The frame is the turning shoulder of a 225 kg robot. It joins the waist to two shoulder drives. Sizes count from the waist axis and the floor.

- Below: an oil pan, joint at 180 mm. The waist gears, 213 mm across, reach up to 222 mm. Their intermediate wheel, 147 mm across, is centred 117 mm behind the axis and reaches 236 mm.
- Waist motor: upright, 117 mm behind and 78 mm left, flange at 251 mm, pilot 60 mm.
- Shoulder axis: 150 mm ahead, 475 mm up. The arm between the drives is 156 mm wide.
- Each side: a 213 mm wheel in a 110 mm bearing, an intermediate shaft in a 40 mm bearing 117 mm from the shoulder, 49° below horizontal to the rear, and a cover at 152 mm from the middle.

Each drive peaks at 900 N·m; the shoulder drives need end stops. The arms weigh about 1 kN. Below 200 mm, stay within 234 mm of the axis. Cables rise through the centre in a fixed pipe, 52 mm across and 260 mm high, which needs a seal against the oil. The robot is lifted by two tabs, each on an M10 screw on top of a gear case. 1,500 a year, no large dies.

Both shoulder bearings and the waist joint must keep their places under 900 N·m from each side, so deck and both gear cases are one piece. Ductile iron is stiff and bears the buffers' blows. Without large dies it is sand-cast in a core pack, then milled, drilled and bored.

Each shoulder case is a tower with 8 mm walls, open outwards. Wheel and intermediate shaft go in from that side already in mesh, and the cover closes over them. Round the shoulder axis the inner faces stand 82 mm from the middle, 4 mm clear of the arm.

The deck is hollow from below and forms the lid of the waist gears; its outline stays within about 219 mm of the axis. An apron ties the towers to it, with one gusset on the right. On the inner side of each tower a lug holds two buffers, one above and one below, for the ends of travel. The waist motor has a milled pad, and its pilot hole is 0.5 mm large so that the motor can slide into mesh. Two of its four screw holes break through into the gear room: they are drilled down to 236 mm, and the ceiling there is at 238 mm. Their screws go in with thread sealant, which keeps the oil in.

The apron has three pairs of 8 mm holes. Two of them take the fixture's screws and sit too high to drain the deck: the front one's lower edge is at 250 mm and the deck's floor there at 238 mm, so with these alone water would stand 10 mm deep before it ran off over the raised middle. The third pair therefore lies below the front one, at 241 mm. It cuts 1 mm into the floor, which so drains even where the casting comes out a little low. The fixture's screws can't use this pair: at 241 mm even an M6 head, 10 mm across, would foul the floor.

CAD program (FreeCAD, mm):

```python
"""Frame."""

import math
import FreeCAD as App
import Part
from FreeCAD import Vector


def polar(radius, angle, centre=(0, 0)):
    return (centre[0] + radius * math.cos(math.radians(angle)), centre[1] + radius * math.sin(math.radians(angle)))


def circle_of(count, radius, first=0, centre=(0, 0)):
    return [polar(radius, first + 360 * k / count, centre) for k in range(count)]


def both_sides(*places):
    return [(u, side * v) for u, v in places for side in ((1, -1) if v else (1,))]


SHOULDER = (150, 475)  # ahead of axis 1, above the floor
SHIM = 0.5  # chosen at assembly, from 0.1 to 1, for a bearing pair's preload
LEAD_IN = 0.5
MOTOR_SLIDE = 0.5  # over a motor's pilot: the motor is pushed into mesh, then screwed down
PITCH = {3: 0.5, 4: 0.7, 5: 0.8, 6: 1, 8: 1.25, 10: 1.5, 12: 1.5, 16: 1.5}  # M12 and M16 are the fine threads of plugs and glands
# Rings: bore, outside, width
PINION_BEARING = (17, 40, 13.25)  # 30203
SHOULDER_BEARING = (80, 110, 20)  # 32916
PIPE_SEAL = (52, 65, 8)
SHOULDER_SEAL = (80, 100, 10)
GREASE_RING = (17, 38, 0.3)
MAIN_PILOT, MAIN_SCREW, MAIN_SCREWS = 60, 6, circle_of(4, 52, 45)
# Gears: module, teeth
MOTOR_PINION = (1, 11)
FIRST_WHEEL = (1, 145)
SECOND_PINION = (2, 12)
OUTPUT_WHEEL = (2, 105)


def centres(a, b):
    return a[0] * (a[1] + b[1]) / 2


BETWEEN = (centres(SECOND_PINION, OUTPUT_WHEEL), 0)
SHOULDER_MOTOR = polar(centres(MOTOR_PINION, FIRST_WHEEL), 0, BETWEEN)
WAIST_MOTOR = polar(centres(MOTOR_PINION, FIRST_WHEEL), -90, BETWEEN)
HUB_END = -11
SYNC_GROOVE = 8
WAIST_FLANGE, SHOULDER_FLANGE = 251, 174  # the motors' flanges: above the floor, from the middle
TRAIN_ANGLE = 229  # from the shoulder to its motors
DECK_FOOT, DECK_TOP = 180, 238
DECK = ((0, 0, 136), (20, 119, 30), (-125, 100, 44), (-196, 52, 16), (-184, -10, 30), (-190, -76, 10), (-50, -129, 20), (20, -119, 30))
DECK_BETWEEN, DECK_MOTOR = [(-x, -y) for x, y in (BETWEEN, WAIST_MOTOR)]
DECK_BORE = GREASE_RING[2] + PINION_BEARING[2] + SHIM
DECK_ROOM = ((0, 0, 112), (*DECK_MOTOR, 33), (*DECK_BETWEEN, 77))
PAN_SCREWS = [polar(124, a) for a in (-75, -25, 25, 75)] + [(-50, 132), (-142, 128), (-196, 52), (-186, -70), (-110, -108), (-45, -134)]
PAN_DOWELS = [(124, 0), (-202, 22)]
DECK_PLUG = (-176, 0)
SYNC_NOTCH = [(0, -152), (0, -144)]
TOWER_IN, TOWER_JOINT = 85, 152
TOWER = ((0, 0, 132), (*SHOULDER_MOTOR, 87))
TOWER_WALL = 8
DRAFT = 2
BUFFER, BUFFER_AT, BUFFER_SEATS = (25, 15), (115, 69), (5, 31)  # across and high; from the shoulder and from the middle; the lug's faces, above the shoulder
BUFFER_LUG = BUFFER_SEATS[1] - BUFFER_SEATS[0]
DOG_SIDES = (57, 76)
GUSSET = ((-98, DECK_TOP - 4), (-38, DECK_TOP - 4), (-38, 250, 5), (-74, 290, 80), (-86, 340, 6), (-98, 340))
LUG = ((122, 596), (178, 596), (174, 634, 4), (126, 634, 4))
LUG_SIDES, LUG_HOLE = (112, 134), (150, 623)
COVER_SCREWS = both_sides((-121, 0), polar(121, 137), polar(121, 93), (68, 108), (150, 89), (218, 71), (270, 0))
COVER_DOWELS = both_sides((108, 97))
COVER_JOINT = TOWER_JOINT - SHOULDER_FLANGE
GUIDE_AT = (86, 24)
GUIDE_SCREWS = [(-18, 0), (-37, 0)]
GUIDE_FOOT = 45
GUIDE_WIDTH = 26
GUIDE_SEAT, DECK_CLIPS = 248, [(-114, -54), (-50, 52)]
DECK_SCREWS = [(GUIDE_AT[0] + u, GUIDE_AT[1]) for u, _ in GUIDE_SCREWS] + DECK_CLIPS  # they open above the oil, and their screws go in with thread sealant
DRAINS = [(84, 241), (84, 254), (-38, 258)]  # through the apron; the first cuts into the floor and drains it, the others also take the fixture's screws


def on_tower(*places):
    """Places of the shoulder train as x and z of the frame."""
    return [polar(v, TRAIN_ANGLE + 90, polar(u, TRAIN_ANGLE, SHOULDER)) for u, v in places]


def shifted(places, by):
    return [(u + by[0], v + by[1]) for u, v in places]


# Cuts: name, kind, side, level, places, d, depth; machined from that side, downward from level
def tower_cuts(side, way):
    between = on_tower(BETWEEN)
    return [("bearing face", "pocket", side, way * 115, [SHOULDER], 134, 3),
            ("shoulder bearing", "bore", side, way * 112, [SHOULDER], SHOULDER_BEARING[1], 19),
            ("shoulder seal", "bore", side, way * 93, [SHOULDER], SHOULDER_SEAL[1], 12),
            ("boss face", "pocket", side, way * 115, between, 66, 3),
            ("pinion bearing", "bore", side, way * 112, between, PINION_BEARING[1], PINION_BEARING[2]),
            ("shaft relief", "pocket", side, way * (112 - PINION_BEARING[2]), between, 32, 2),
            ("cover screws", "tap", side, way * TOWER_JOINT, on_tower(*COVER_SCREWS), 8, 18),
            ("cover dowels", "ream", side, way * TOWER_JOINT, on_tower(*COVER_DOWELS), 6, 10),
            ("drain holes", "drill", side, way * 150, DRAINS, 8, 70),
            ("lug thread", "tap through", side, way * LUG_SIDES[1], [LUG_HOLE], 10, 22)]


FRAME_CUTS = [("pan screws", "tap", "-Z", DECK_FOOT, PAN_SCREWS, 8, 18),
              ("pan dowels", "ream", "-Z", DECK_FOOT, PAN_DOWELS, 6, 10),
              ("datum notch", "slot", "-Z", DECK_FOOT, SYNC_NOTCH, SYNC_GROOVE, 10),
              ("boss face", "pocket", "-Z", 238, [DECK_BETWEEN], 54, 2),
              ("waist pinion bearing", "bore", "-Z", WAIST_FLANGE + HUB_END, [DECK_BETWEEN], PINION_BEARING[1], DECK_BORE),
              ("shaft relief", "pocket", "-Z", WAIST_FLANGE + HUB_END + DECK_BORE, [DECK_BETWEEN], 32, 2),
              ("seal face", "pocket", "-Z", 228, [(0, 0)], 76, 2),
              ("standpipe seal", "bore", "-Z", 230, [(0, 0)], PIPE_SEAL[1], 12),
              ("standpipe hole", "pocket", "-Z", 242, [(0, 0)], 55, 11),
              ("motor pilot", "bore", "-Z", 238, [DECK_MOTOR], MAIN_PILOT + MOTOR_SLIDE, 16),
              ("motor seat", "pocket", "+Z", WAIST_FLANGE + 6, circle_of(4, 41, 45, DECK_MOTOR) + circle_of(4, 28, 0, DECK_MOTOR), 40, 6),
              ("motor screws", "tap", "+Z", WAIST_FLANGE, shifted(MAIN_SCREWS, DECK_MOTOR), MAIN_SCREW, 12),  # two open into the gear room; their screws get thread sealant
              ("plug seat", "pocket", "+Z", 248, [DECK_PLUG], 22, 1),
              ("oil plug", "tap through", "+Z", 247, [DECK_PLUG], 12, 9),
              ("guide and clip screws", "tap through", "+Z", GUIDE_SEAT, DECK_SCREWS, 5, 20),
              ("buffer threads", "tap through", "+Z", SHOULDER[1] + BUFFER_SEATS[1], both_sides((SHOULDER[0] + BUFFER_AT[0], BUFFER_AT[1])), 8, BUFFER_LUG),
              *tower_cuts("+Y", 1), *tower_cuts("-Y", -1)]

# The planes across each axis. Places on them are (y, z), (x, z) or (x, y).
ACROSS = {"X": App.Rotation(Vector(1, 1, 1), 120), "Y": App.Rotation(Vector(1, 0, 0), 90), "Z": App.Rotation()}
SIDE_TURN = {"+Z": 0, "-Z": 180, "+Y": -90, "-Y": 90}  # about x, from +Z to that side


def disc(d, centre=(0, 0)):
    return Part.Face(Part.Wire(Part.makeCircle(d / 2, Vector(*centre, 0))))


def outline(*corners):
    """A polygon; a third number rounds that corner."""
    points = [Vector(corner[0], corner[1], 0) for corner in corners]
    ends, arcs = [], []
    for k, corner in enumerate(corners):
        point = points[k]
        if len(corner) == 2:
            ends.append((point, point))
            arcs.append(None)
            continue
        radius = corner[2]
        back = (points[k - 1] - point).normalize()
        ahead = (points[(k + 1) % len(points)] - point).normalize()
        half = back.getAngle(ahead) / 2
        reach = radius / math.tan(half)
        start, end = point + back * reach, point + ahead * reach
        middle = point + (back + ahead).normalize() * (radius / math.sin(half) - radius)
        ends.append((start, end))
        arcs.append(Part.Arc(start, middle, end).toShape())
    edges = []
    for k, arc in enumerate(arcs):
        if arc:
            edges.append(arc)
        edges.append(Part.makeLine(ends[k][1], ends[(k + 1) % len(ends)][0]))
    return Part.Face(Part.Wire(edges))


def oblong(wide, high, corner=0, centre=(0, 0)):
    return outline(*[(centre[0] + u * wide / 2, centre[1] + v * high / 2, corner)[:3 if corner else 2] for u, v in ((1, 1), (-1, 1), (-1, -1), (1, -1))])


def belt(circles, margin=0):
    """The outline that a belt takes round circles (x, y, radius), listed anticlockwise."""
    circles = [(x, y, r + margin) for x, y, r in circles]
    pairs = list(zip(circles, circles[1:] + circles[:1]))
    normals = [math.degrees(math.atan2(b[1] - a[1], b[0] - a[0]) - math.acos((a[2] - b[2]) / math.dist(a[:2], b[:2]))) for a, b in pairs]
    edges = []
    for k, (a, b) in enumerate(pairs):
        wrap = (normals[k] - normals[k - 1]) % 360
        edges.append(Part.Arc(*[Vector(*polar(a[2], normals[k] - wrap * share, a), 0) for share in (1, 0.5, 0)]).toShape())
        edges.append(Part.makeLine(Vector(*polar(a[2], normals[k], a), 0), Vector(*polar(b[2], normals[k], b), 0)))
    return Part.Face(Part.Wire(edges))


def rounded_at(solid, level, radius):
    """Rounds the edges that lie at one height."""
    return solid.makeFillet(radius, [e for e in solid.Edges if all(abs(v.Z - level) < 0.001 for v in e.Vertexes)])


def pad(face, axis, start, end, edge=0):
    """A sketch extruded along an axis from start to end, and rounded at the end."""
    if axis == "Y":  # the normal of the x-z plane is -y
        start, end = -start, -end
    solid = face.translated(Vector(0, 0, start)).extrude(Vector(0, 0, end - start))
    if edge:
        solid = rounded_at(solid, end, edge)
    return solid.transformed(App.Placement(Vector(0, 0, 0), ACROSS[axis]).toMatrix())


def drafted(circles, margin, start, end, edge):
    """A belt's outline drawn along z from start to end, with draft, and rounded at the end."""
    inset = abs(end - start) * math.tan(math.radians(DRAFT))
    wide = belt(circles, margin).OuterWire.translated(Vector(0, 0, start))
    narrow = belt(circles, margin - inset).OuterWire.translated(Vector(0, 0, end))
    return rounded_at(Part.makeLoft([wide, narrow], True, True), end, edge)


def drill_point(d):
    return d / 2 * math.tan(math.radians(20))


def hole_section(kind, d, deep):
    """Radius and depth of each corner of a hole."""
    if kind == "tap":
        core, drilled = d - PITCH[d], deep + 2 * PITCH[d]
        return [(0, 0), (d / 2, 0), (d / 2, deep), (core / 2, deep), (core / 2, drilled), (0, drilled + drill_point(core))]
    if kind == "ream":
        core, drilled = d - 0.2, deep + 1
        return [(0, 0), (d / 2, 0), (d / 2, deep), (core / 2, deep), (core / 2, drilled), (0, drilled + drill_point(core))]
    if kind == "bore":
        return [(0, 0), (d / 2 + LEAD_IN, 0), (d / 2, LEAD_IN), (d / 2, deep), (0, deep)]
    return [(0, -0.5), (d / 2, -0.5), (d / 2, deep), (0, deep)]


def holes(name, kind, side, level, places, d, depth):
    """What one machining feature takes away, a solid for each place."""
    if kind == "slot":  # from below
        return [pad(belt([(*place, d / 2) for place in places]), "Z", level, level + depth)]
    corners = [Vector(r, 0, -deep) for r, deep in hole_section(kind, d, depth)]
    hole = Part.Face(Part.makePolygon(corners + corners[:1])).revolve(Vector(0, 0, 0), Vector(0, 0, 1), 360)
    turn = App.Rotation(Vector(1, 0, 0), SIDE_TURN[side])
    points = [Vector(u, v, level) if side[1] == "Z" else Vector(u, level, v) for u, v in places]
    return [hole.transformed(App.Placement(point, turn).toMatrix()) for point in points]


def grow(piece, boss, radius):
    """Adds a boss or rib to the casting, with a fillet round its root."""
    grown = piece.fuse(boss)
    root = [e for e in grown.Edges if all(v.distToShape(shape)[0] < 0.01 for v in e.Vertexes for shape in (boss, piece))]
    return grown.makeFillet(radius, root)


def shoulder_train(side):
    """Where a shoulder's gear train lies in the frame: 1 on the left, -1 on the right."""
    x, z = polar(1, TRAIN_ANGLE)
    along, out = Vector(x, 0, z), Vector(0, side, 0)
    turn = App.Rotation(along, out.cross(along), out, "ZXY")
    return App.Placement(Vector(SHOULDER[0], side * SHOULDER_FLANGE, SHOULDER[1]), turn).toMatrix()


def frame_casting():
    floor = TOWER_IN + TOWER_WALL - SHOULDER_FLANGE

    tower = drafted(TOWER, 0, COVER_JOINT, TOWER_IN - SHOULDER_FLANGE, 16)
    tower = tower.fuse(pad(disc(130), "Z", floor, TOWER_IN - 3 - SHOULDER_FLANGE, edge=2))

    room = drafted(TOWER, -TOWER_WALL, COVER_JOINT, floor, 9)
    room = room.cut([pad(disc(17, place), "Z", COVER_JOINT, floor) for place in COVER_SCREWS + COVER_DOWELS])
    rise = -59 - floor
    inset = rise * math.tan(math.radians(DRAFT))
    room = room.cut([Part.makeCone(d / 2, d / 2 - inset, rise, Vector(*place, floor)) for d, place in ((130, (0, 0)), (62, BETWEEN))])

    apron = pad(belt(DECK, -1), "Z", DECK_TOP - 8, 345)
    apron = apron.cut(pad(oblong(400, 400, centre=(-262, 0)), "Z", 0, 400))
    apron = apron.cut(pad(oblong(2 * TOWER_IN + 4, 300, 30, (0, 412)), "X", -100, 200))
    apron = apron.cut(pad(outline((-100, -87), (88, -87), (126, 0, 120), (88, 87), (-100, 87)), "Z", DECK_TOP - 9, 400))
    apron = apron.removeSplitter()
    apron = apron.makeFillet(10, [e for e in apron.Edges if all(abs(v.X + 62) < 0.01 for v in e.Vertexes) and e.BoundBox.YLength < 1])

    gusset = pad(outline(*GUSSET), "X", -60, -44)
    gusset = gusset.makeFillet(3, [e for e in gusset.Edges if e.BoundBox.XLength < 1])

    frame = pad(belt(DECK), "Z", DECK_FOOT, DECK_TOP, edge=5)
    frame = grow(frame, pad(belt([(0, 0, 44), (*DECK_MOTOR, 56), (*DECK_BETWEEN, 84)]), "Z", DECK_TOP - 6, GUIDE_SEAT, edge=5), 3)
    bosses = [pad(disc(62, DECK_BETWEEN), "Z", DECK_TOP, 262, edge=8),
              pad(disc(78), "Z", DECK_TOP, 252, edge=2),
              pad(oblong(GUIDE_FOOT + 20, GUIDE_WIDTH + 4, 6, (GUIDE_AT[0] - 28, GUIDE_AT[1])), "Z", DECK_TOP, GUIDE_SEAT),
              pad(oblong(96, 96, 12, DECK_MOTOR), "Z", DECK_TOP - 6, WAIST_FLANGE - 2, edge=2)]
    bosses += [pad(disc(d, place), "Z", DECK_TOP, WAIST_FLANGE + 2) for d, place in [(78, DECK_MOTOR)] + [(16, at) for at in shifted(MAIN_SCREWS, DECK_MOTOR)]]
    for boss in bosses + [apron, gusset]:
        frame = frame.fuse(boss)
    frame = frame.removeSplitter()

    for side in (1, -1):
        frame = frame.fuse(tower.transformed(shoulder_train(side)))
        frame = grow(frame, pad(outline(*LUG), "Y", side * LUG_SIDES[0], side * LUG_SIDES[1]), 5)
        frame = frame.fuse(pad(oblong(BUFFER[0] + 2, BUFFER_LUG, 2, (SHOULDER[0] + BUFFER_AT[0], SHOULDER[1] + sum(BUFFER_SEATS) / 2)),
                               "Y", side * (TOWER_IN + 16), side * (DOG_SIDES[0] - 1), edge=1))
        frame = frame.cut(room.transformed(shoulder_train(side)))

    frame = frame.cut(pad(belt(DECK_ROOM), "Z", DECK_FOOT, 228, edge=3))
    frame = frame.cut(pad(belt(DECK_ROOM[1:]), "Z", 220, 238, edge=2))
    return frame.removeSplitter()


frame = frame_casting()
frame = frame.cut([hole for cut in FRAME_CUTS for hole in holes(*cut)])

result = frame.removeSplitter()
Part.show(result)
```
